Design the middle section of a servo motor's housing, 43.5 long, which holds the stator and draws off about 95 W at up to 100 °C. Depths run from its front face.

The steel stator stack is 80.09 to 80.185 across and 45 long. It comes in from behind and ends 0.75 ahead of the front face, with a winding 77.7 across leading. Its first 7.5 mm has four notches, 4.2 wide and down to radius 38.8, at 0, 90, 180 and 270°. The next 30 mm has none there. The stack must be clocked, stopped and still gripped when hot, against 8.92 N m.

A bracket closes each end with a spigot of 84.05 in front and 84.08 behind, 2.5 long, and an 81 x 1.5 O-ring. Four M4 screws an end reach up to 10.4 deep at (23.8, 40.6) and every 90° on. The outside stays within 90 square. We need 20,000 a year.

One constant section does nearly everything here, so the frame is sawn from an extrusion in 6063-T6, which also conducts heat well. It is 89 across, with two ribs on each side; one of the two holds the M4 threads, 12 deep from each end.

The bore is 80 with a tolerance of -0.03 to 0, so the stack is 0.09 to 0.215 tight. Heating by 80 K loosens the pair by 80 x 80 x 11.5e-6 = 0.074, which still leaves a grip.

The stop costs no extra piece. The front of the bore is first turned to radius 39, which lets the winding through. A 3 mm cutter then clears it to 40.3 except for four keys 4 wide. They enter the notches, and the first sheets without notches land on their ends, 6.75 deep.

Each mouth is bored to 84, 3.7 deep, and the tight stack opens it to about the spigot's size. The spigot fills 2.5 and leaves 1.2 for the 1.5 mm O-ring, a squeeze of one fifth.

CAD program (build123d, mm):

```python
"""Frame, built about Z, which points forward. Its front face, from which depths run, lies at Z = -29.5, and its rear face at Z = -73."""

from math import asin, cos, degrees, hypot, radians, sin, tan
from build123d import *

FRAME_FRONT = -29.5
FRAME_REAR = -73
LEAD_IN = 0.3
NOSE_R = 0.4  # in turned corners
M2_5, M3, M4, M5 = 2.5, 3, 4, 5
PITCH = {M2_5: 0.45, M3: 0.5, M4: 0.7, M5: 0.8}
TAP_RUN_OUT = 3  # pitches of drilled hole under a blind thread
RIB_INNER, RIB_OUTER = 19.7, 27.9
TIE = (23.8, 40.6)  # the M4 screws of both brackets
TIE_THREAD = 12
FRAME_D, FRAME_FLATS = 89, 88.8
GROOVE_D, GROOVE_PITCH = 1.8, 3.2
SPIGOT_D = 84
SPIGOT_L = 2.5
GLAND_DEPTH = 0.8
FRAME_RING = (81, 1.5)  # centred by the counterbore
SHEET, SHEETS = 0.5, 90
STATOR_D = 80
STATOR_KEYS = 4
STATOR_KEY_W = 4
STATOR_KEY_R = 39
KEY_RELIEF_R, KEY_CUTTER, UNDERCUT_W = 40.3, 3, 1.5  # between and behind the keys
END_SHEETS = 15  # their notches take the keys; the sheets between are turned by one tooth, and stop on the keys
FRAME_GLAND = GLAND_DEPTH * FRAME_RING[1]
STACK = SHEET * SHEETS
STACK_FRONT = (FRAME_FRONT + FRAME_REAR + STACK) / 2
STACK_STOP = STACK_FRONT - END_SHEETS * SHEET


def polar(r, angle):
    return r * cos(radians(angle)), r * sin(radians(angle))


def turn(point, angle):
    c, s = polar(1, angle)
    return point[0] * c - point[1] * s, point[0] * s + point[1] * c


def four(point):
    """A place on the top side, and its like on the three others."""
    return [turn(point, 90 * k) for k in range(4)]


def level(z):
    return Plane.XY.offset(z)


def outline(points, plane=Plane.XY):
    """A polygon; a third number rounds that corner."""
    area = sum(a[0] * b[1] - a[1] * b[0] for a, b in zip(points, [*points[1:], points[0]]))
    with BuildSketch(plane) as sketch:
        Polygon(*[p[:2] for p in (points if area > 0 else points[::-1])], align=None)
        for x, y, radius in (p for p in points if len(p) == 3):
            fillet(sketch.vertices().sort_by_distance((x, y, 0))[0], radius)
    return sketch.sketch


def profile(points):
    """The half section (radius, z) of a round body."""
    return outline(points, Plane.XZ)


def ribbed(z, d, flats, ribs, edge, root):
    """A disc with ribs (from, to) on each of its four sides, rounded at their edges and roots."""
    with BuildSketch(level(z)) as sketch:
        Circle(d / 2)
        with PolarLocations(0, 4):
            for a, b in ribs:
                with Locations(((a + b) / 2, flats / 2)):
                    Rectangle(abs(b - a), flats / 4, align=(Align.CENTER, Align.MAX))
        fillet([v for v in sketch.vertices() if hypot(v.X, v.Y) > d / 2 + 0.1], edge)
        fillet([v for v in sketch.vertices() if abs(hypot(v.X, v.Y) - d / 2) < 0.01 and abs(v.X * v.Y) > 1], root)
    return sketch.sketch


def both(inner, outer):
    return [(inner, outer), (-outer, -inner)]


def drill_depth(size, thread):
    return thread + TAP_RUN_OUT * PITCH[size]


def tapped_hole(size, thread):
    """A blind tapped hole from z = 0 downward, with the drill's point."""
    core, depth = (size - PITCH[size]) / 2, drill_depth(size, thread)
    with BuildPart() as hole:
        revolve(profile([(0, 0), (size / 2, 0), (size / 2, -thread), (core, -thread), (core, -depth), (0, -depth - core * tan(radians(20)))]), Axis.Z)
    return hole.part


def frame_mouth(face, way, bore, lead):
    """From an end face of the frame through its counterbore into the bore"""
    r, floor = SPIGOT_D / 2, face + way * (SPIGOT_L + FRAME_GLAND)
    return [(r + LEAD_IN, face), (r, face + way * LEAD_IN), (r, floor, NOSE_R), (bore + LEAD_IN, floor), (bore, floor + way * lead)]


FRAME_KEYS_PATH = [*frame_mouth(FRAME_FRONT, -1, STATOR_KEY_R, LEAD_IN), (STATOR_KEY_R, STACK_STOP)]
FRAME_SEAT_PATH = [*frame_mouth(FRAME_REAR, 1, STATOR_D / 2, 0.8), (STATOR_D / 2, STACK_STOP - UNDERCUT_W)]
KEY_PATH_R = KEY_RELIEF_R - KEY_CUTTER / 2
KEY_PATH_START = degrees(asin((STATOR_KEY_W + KEY_CUTTER) / 2 / KEY_PATH_R))
KEY_PATHS = [(360 / STATOR_KEYS * k + KEY_PATH_START, 360 / STATOR_KEYS * (k + 1) - KEY_PATH_START) for k in range(STATOR_KEYS)]


def between_keys(z, play=0.0):
    """The arcs that lie between the frame's keys."""
    with BuildSketch(level(z)) as sketch:
        for start, end in KEY_PATHS:
            SlotArc(Edge.make_circle(KEY_PATH_R, start_angle=start, end_angle=end), KEY_CUTTER - 2 * play)
    return sketch.sketch


def frame_section(z=0):
    with BuildSketch(level(z)) as sketch:
        add(ribbed(0, FRAME_D, FRAME_FLATS, both(RIB_INNER, RIB_OUTER), 0.5, 0.8))
        with PolarLocations(0, 4):
            with Locations((TIE[0], FRAME_FLATS / 2), (-TIE[0], FRAME_FLATS / 2)):
                with GridLocations(GROOVE_PITCH, 0, 2, 1):
                    Circle(GROOVE_D / 2, mode=Mode.SUBTRACT)
        fillet([v for v in sketch.vertices() if abs(max(abs(v.X), abs(v.Y)) - FRAME_FLATS / 2) < 0.01 and RIB_INNER + 1 < min(abs(v.X), abs(v.Y)) < RIB_OUTER - 1], 0.4)
    return sketch.sketch


with BuildPart() as part:
    extrude(frame_section(FRAME_REAR), amount=FRAME_FRONT - FRAME_REAR)
    undercut = [(KEY_RELIEF_R, STACK_STOP), (KEY_RELIEF_R, STACK_STOP - UNDERCUT_W)]
    revolve(profile([(0, FRAME_FRONT), *FRAME_KEYS_PATH, *undercut, *FRAME_SEAT_PATH[::-1], (0, FRAME_REAR)]), Axis.Z, mode=Mode.SUBTRACT)
    extrude(between_keys(STACK_STOP), amount=FRAME_FRONT - STACK_STOP, mode=Mode.SUBTRACT)
    with Locations(*[Pos(x, y, z) * Rot(flip, 0, 0) for x, y in four(TIE) for z, flip in ((FRAME_FRONT, 0), (FRAME_REAR, 180))]):
        add(tapped_hole(M4, TIE_THREAD), mode=Mode.SUBTRACT)

result = part.part
```
